Please design the link that returns RF current from a heated platen to the chamber base below it. Three share about 8 A at 13.56 MHz, so the path should be short and wide.

Measure from the chamber's axis and the base's upper face. The platen's rim has a flat at radius 139 mm with an M5 thread at height 39.5 mm; its underside is at 30 mm. The base has an M5 thread at radius 150 mm on the same bearing. The lid's wall stands at radius 160 mm. On its way the link passes a notch 31 mm wide in a heat shield.

The platen runs at 350 °C, the base at 60 °C. With each heating the rim moves out 1 mm, and the link must neither resist this nor take a set. It may carry off 2 W at most. It works in vacuum with silane, ammonia and fluorine plasma. Yearly need: 75.

The platen's 1 mm of growth decides the thickness. The link is an angle of quarter-hard 316L foil, 0.2 mm thick and 25 mm wide, laser-cut, folded once and cleaned for vacuum.

Its upright leg is free over the 30 mm below the platen and leans with it. The bending stress is at most 3 × 193,000 × 0.2 × 1 / 30² = 129 MPa. Annealed foil can yield at about 110 MPa at the platen's 350 °C, and would take a set. Quarter-hard foil yields at about 500 MPa cold, and when hot still at more than twice the stress. Sheet of 1 mm would reach 643 MPa and stay bent.

The thin section also holds heat back: 5 mm² × 0.015 W/mm·K × 290 K / 30 mm = 0.7 W. Copper would pass about 25 times that.

The 25 mm width gives the current a broad path and leaves 3 mm each side in the shield's notch. The foot runs outward to radius 156 mm, so its screw is reached from above and 3.5 mm stay free between its corners and the lid's wall. Both holes are 5.5 mm for M5.

The part in build123d (millimetres):

```python
"""Return strap. Takes the RF current from the platen's rim to the base, and leans with the platen's growth; drawn about the chamber's axis."""

from build123d import *

X = Vector(1, 0, 0)
Z = Vector(0, 0, 1)
SIDES = (-1, 1)
CUT = Mode.SUBTRACT
CLEAR = {3: 3.4, 4: 4.5, 5: 5.5, 6: 6.6, 8: 9, 10: 11}
LEG_H = 30
PLATEN_D = 280
HEATER_PLATE_T = 19
RETURN_W = 25
RETURN_T = 0.2
RETURN_TAB = 6
RETURN_FLAT, RETURN_FOOT_R, RETURN_SCREW_Z = PLATEN_D / 2 - 1, 150, HEATER_PLATE_T / 2


def seat(origin, axis=Z, x_dir=None):
    """The place whose z runs along axis."""
    return Location(Plane(origin=Vector(origin), x_dir=x_dir, z_dir=axis))


def rod(d, starts, way, length, mode=Mode.ADD):
    with Locations(*[seat(start, way) for start in starts]):
        Cylinder(d / 2, length, align=(Align.CENTER, Align.CENTER, Align.MIN), mode=mode)


def drill(d, mouths, way, depth):
    rod(d, mouths, way, depth, CUT)


def fold(line, thickness, plane, width):
    """Sheet bent along a middle line, with inside radii of one thickness."""
    points = [Vector(point) for point in line]
    ways = [(b - a).normalized() for a, b in zip(points, points[1:])]
    normals = [Z.cross(way) for way in ways]
    mitres = [normals[0], *((a + b) / (1 + a.dot(b)) for a, b in zip(normals, normals[1:])), normals[-1]]
    right, left = ([point + mitre * side * thickness / 2 for point, mitre in zip(points, mitres)] for side in SIDES)
    with BuildSketch(plane) as section:
        Polygon(*right, *left[::-1], align=None)
        for k in range(1, len(points) - 1):
            inner, outer = (left, right) if ways[k - 1].cross(ways[k]).Z > 0 else (right, left)
            fillet(section.vertices().sort_by_distance(inner[k])[0], thickness)
            fillet(section.vertices().sort_by_distance(outer[k])[0], 2 * thickness)
    extrude(section.sketch, width / 2, both=True)


upright, screw_z = RETURN_FLAT + RETURN_T / 2, LEG_H + RETURN_SCREW_Z
with BuildPart() as strap:
    fold([(RETURN_FOOT_R + RETURN_TAB, RETURN_T / 2), (upright, RETURN_T / 2), (upright, screw_z + RETURN_TAB)], RETURN_T, Plane.XZ, RETURN_W)
    drill(CLEAR[5], [RETURN_FOOT_R * X], Z, RETURN_T)
    drill(CLEAR[5], [(RETURN_FLAT, 0, screw_z)], X, RETURN_T)

result = strap.part
```
